- Drives a wiping disc of a window robot from a gear above it, at 42 rpm.
- Datum: lower face of the lower bearing, z up, away from the glass, mm.
- Two ball bearings 6 x 13 x 5 at z 0 to 5 and 12 to 17; inner rings 8.2 outside. A shim, nominally 0.3, lies on the upper one.
- Gear hub from z 19 to 27.5, disc hub from z -11.5 to -3. Both have a square bore, 4.7 across flats, with corners on a 6.1 circle.
- An M3 x 8 screw with a 0.8 washer clamps the disc hub from below.
- Torque 1 N m running, 2 N m peak, both ways. The glass, at z -21.5, pushes sideways with 16 N; the gear, at z 23.5, with up to 102 N.
- Wet at the lower end.
- 60,000 a year.

Corrosion at the wet end and a lot of cutting point to stainless 303 bar. Both 6 mm bearing seats are turned in one chucking, so they share an axis; the squares are milled afterwards.

A collar 7.6 mm across and 3 mm long sits between disc hub and lower bearing. It stays inside the 8.2 mm inner ring, so it can't rub on the outer one. Above the upper bearing and its shim, a groove takes a clip, which holds the shaft lengthwise.

Each end is a 4.6 mm square. The lower one ends 0.2 mm inside the hub, so the screw clamps the hub against the collar and not the shaft's end. The M3 thread is 9 mm deep, for 7 mm of screw.

That bored square is the weakest section: about 115 MPa in shear at 2 N m. The 5 mm groove sees 81 MPa, and 52 in bending from the gear.

CAD program (CadQuery, mm):

```python
"""Disc shaft. Here z = 0 is the glass; the brief's datum, the lower face of the lower bearing, is at z = 21.5."""

import cadquery as cq

BEARING_Z = (21.5, 33.5)
SHAFT_D, SHAFT_FLATS, SHAFT_Z, COLLAR_D, COLLAR_Z, SHAFT_TOP_Z = 6, 4.6, 10.2, 7.6, 18.5, 49  # a square at each end
SHAFT_GROOVE = (5, 38.8, 39.55)  # for a DIN 6799 clip
SHAFT_TAP, SHAFT_DRILL = 9, 11.5
HUB_L = 8.5
GEAR_HUB_Z = SHAFT_TOP_Z - HUB_L

r, (groove_d, groove_from, groove_to) = SHAFT_D / 2, SHAFT_GROOVE
shaft = (
    cq.Workplane("XZ")
    .polyline([
        (0, SHAFT_Z + SHAFT_DRILL + 0.75), (1.25, SHAFT_Z + SHAFT_DRILL), (1.25, SHAFT_Z + SHAFT_TAP),
        (1.5, SHAFT_Z + SHAFT_TAP), (1.5, SHAFT_Z), (r - 0.4, SHAFT_Z), (r, SHAFT_Z + 0.4), (r, COLLAR_Z),
        (COLLAR_D / 2, COLLAR_Z), (COLLAR_D / 2, BEARING_Z[0]), (r, BEARING_Z[0]),
        (r, groove_from), (groove_d / 2, groove_from), (groove_d / 2, groove_to), (r, groove_to),
        (r, SHAFT_TOP_Z - 0.4), (r - 0.4, SHAFT_TOP_Z), (0, SHAFT_TOP_Z),
    ])
    .close()
    .revolve(360, (0, 0, 0), (0, 1, 0))
)
for z0, z1 in ((SHAFT_Z, COLLAR_Z), (GEAR_HUB_Z, SHAFT_TOP_Z)):
    flats = (
        cq.Workplane("XY", origin=(0, 0, z0))
        .rect(SHAFT_D + 2, SHAFT_D + 2)
        .rect(SHAFT_FLATS, SHAFT_FLATS)
        .extrude(z1 - z0)
    )
    shaft = shaft.cut(flats)

result = shaft
```
